Grit thrown up by an engine's belt must be kept from the front seal of a pulley bearing. The shield is clamped between the bearing's inner ring, 24.4 mm across, and the 23.5 mm flange of an M10 bolt tightened to 27 kN. Everything outside the inner ring turns: taking the ring's front face as datum, the seal lies just below it out to 32.6 mm diameter, the pulley's hub stands 1.5 mm in front from 36 to 45 mm, thin ribs run on from it, level with it as far as 58 mm, with open pockets 6.5 mm deep between them, and the pulley's rim, 66 mm inside, stands 6 mm in front. The part itself stands still and must touch none of these. It meets salt water and stones, and 100,000 are needed a year.

A still cover between turning parts can be plain sheet: 1 mm DC01, blanked, dished, tumbled and coated.

The floor lies flat on the inner ring, with just enough flat for the bolt's 23.5 mm flange. From there the wall climbs 5 mm, which lifts the sheet clear of the seal and the hub. Bends have a 3 mm radius on the underside, and the thickness is the same throughout.

The outside diameter is 54.5 mm. It covers the seal and the hub's lip, and leaves over 5 mm to the pulley's rim. The edge droops by 30° to about 1.8 mm from the turning ribs; nothing rubs. The pockets between the ribs stay open under the edge, so the first unbroken ring through which grit has to find its way in is the 3.5 mm gap over the hub, which narrows to 3.1 mm between the hub's inner edge and the dish's wall.

The 10.5 mm hole is pierced after forming, because drawing the dish would pull an earlier hole out of round.

CAD program (CadQuery, mm):

```python
"""Dust shield."""

from math import atan2, cos, degrees, radians, tan
import cadquery as cq

BOLT_HOLE = 10.5
SHIELD_D, SHIELD_FLAT_D, DISH_D, DISH_FLOOR_D, DISH_DEPTH = 54.5, 48.5, 33, 27, 5
SHIELD_T, SHIELD_BEND, SHIELD_DROOP = 1, 3, 30


def lean(height, angle):
    return height * tan(radians(angle))


diameter = SHIELD_D
hole = BOLT_HOLE

rim = (diameter / 2, DISH_DEPTH - lean((diameter - SHIELD_FLAT_D) / 2, SHIELD_DROOP))
wall_angle = degrees(atan2(DISH_DEPTH, (DISH_D - DISH_FLOOR_D) / 2))
wall_shift = lean(SHIELD_T, wall_angle / 2)
top = DISH_DEPTH + SHIELD_T

# corners of the sheet's underside and upper side, from the dish floor outwards
under = [(DISH_FLOOR_D / 2, 0), (DISH_D / 2, DISH_DEPTH), (SHIELD_FLAT_D / 2, DISH_DEPTH)]
upper = [
    (DISH_FLOOR_D / 2 - wall_shift, SHIELD_T),
    (DISH_D / 2 - wall_shift, top),
    (SHIELD_FLAT_D / 2 + lean(SHIELD_T, SHIELD_DROOP / 2), top),
]
rim_top = (rim[0], rim[1] + SHIELD_T / cos(radians(SHIELD_DROOP)))

profile = cq.Sketch().polygon(
    [(hole / 2, 0), *under, rim, rim_top, *reversed(upper), (hole / 2, SHIELD_T), (hole / 2, 0)]
)

# the bends keep the sheet's thickness
upper_radii = [SHIELD_BEND - SHIELD_T, SHIELD_BEND + SHIELD_T, SHIELD_BEND + SHIELD_T]
for (x, z), radius in zip(under + upper, [SHIELD_BEND] * 3 + upper_radii):
    profile = profile.reset().vertices(cq.NearestToPointSelector((x, z, 0))).fillet(radius)

result = (
    cq.Workplane("XZ")
    .placeSketch(profile.reset())
    .revolve(360, (0, 0, 0), (0, 1, 0))
)
```
